Under each inner wing of a survey drone, a plate closes an opening of 74 x 126 mm and cools two motor controllers. It lies outside on the 1 mm skin, held by four 2.9 mm screws on 66 x 138 mm about the opening's middle. The controllers, 30 x 72 mm and 75 g each, sit on its inner face 36 mm apart, each held by two M3 screws 56 mm apart along its length. In hover each gives off about 50 W, with little airflow; in cruise the outer face lies in the airstream. Rain reaches the outside. The aircraft needs two, which makes 200 a year.

Heat decides the material: aluminium 6061-T6, milled from sheet in one set-up and anodised against rain. The inner face stays flat, so both controllers touch it fully.

The plate is 84 x 150 mm, so it laps the skin by 5 mm along the sides and 12 mm at the ends, where the screws are. It is 3 mm thick. Two outside fields of 30 x 116 mm, 1 mm deep, save about 19 g; they also sink the controllers' screw heads partly out of the airstream. The rim and the 6 mm bar between the fields keep the full thickness. The fields are 2 mm thick throughout. A 22 mm square pocket in each, down to 1.2 mm, would save only about 2 g in all, cost extra milling and thin the plate at one end of each controller, where it should spread and store heat.

In hover the heat is mostly stored. Plate and controllers hold about 230 g x 0.9 J/g K = 210 J/K, so 100 W warms them by about 30 °C a minute. Short hovers are fine; long ones must be tested.

The part in CadQuery (millimetres):

```python
"""Cooling plate. Two lift controllers sit on its back; z points into the airflow."""

import cadquery as cq

COOLER = (84, 150, 3)
COOLER_SCREWS = (66, 138)
CONTROLLER_PITCH = 36
CONTROLLER_SCREWS = 56


def corners(spread, centre=(0, 0)):
    return [(centre[0] + i * spread[0] / 2, centre[1] + j * spread[1] / 2) for j in (1, -1) for i in (-1, 1)]


COOLER_FIELD = (30, 116, 1)
CONTROLLER_HOLES = corners((CONTROLLER_PITCH, CONTROLLER_SCREWS))

plate = cq.Workplane("XY").box(*COOLER, centered=(True, True, False)).edges("|Z").fillet(4)

fields = (
    cq.Workplane("XY")
    .workplane(offset=COOLER[2] - COOLER_FIELD[2])
    .rarray(CONTROLLER_PITCH, 1, 2, 1)
    .rect(*COOLER_FIELD[:2])
    .extrude(COOLER_FIELD[2])
    .edges("|Z")
    .fillet(4.5)
)

result = (
    plate.cut(fields)
    .faces(">Z")
    .workplane(origin=(0, 0, COOLER[2]))
    .pushPoints(corners(COOLER_SCREWS) + CONTROLLER_HOLES)
    .hole(2 * 1.7)
)
```
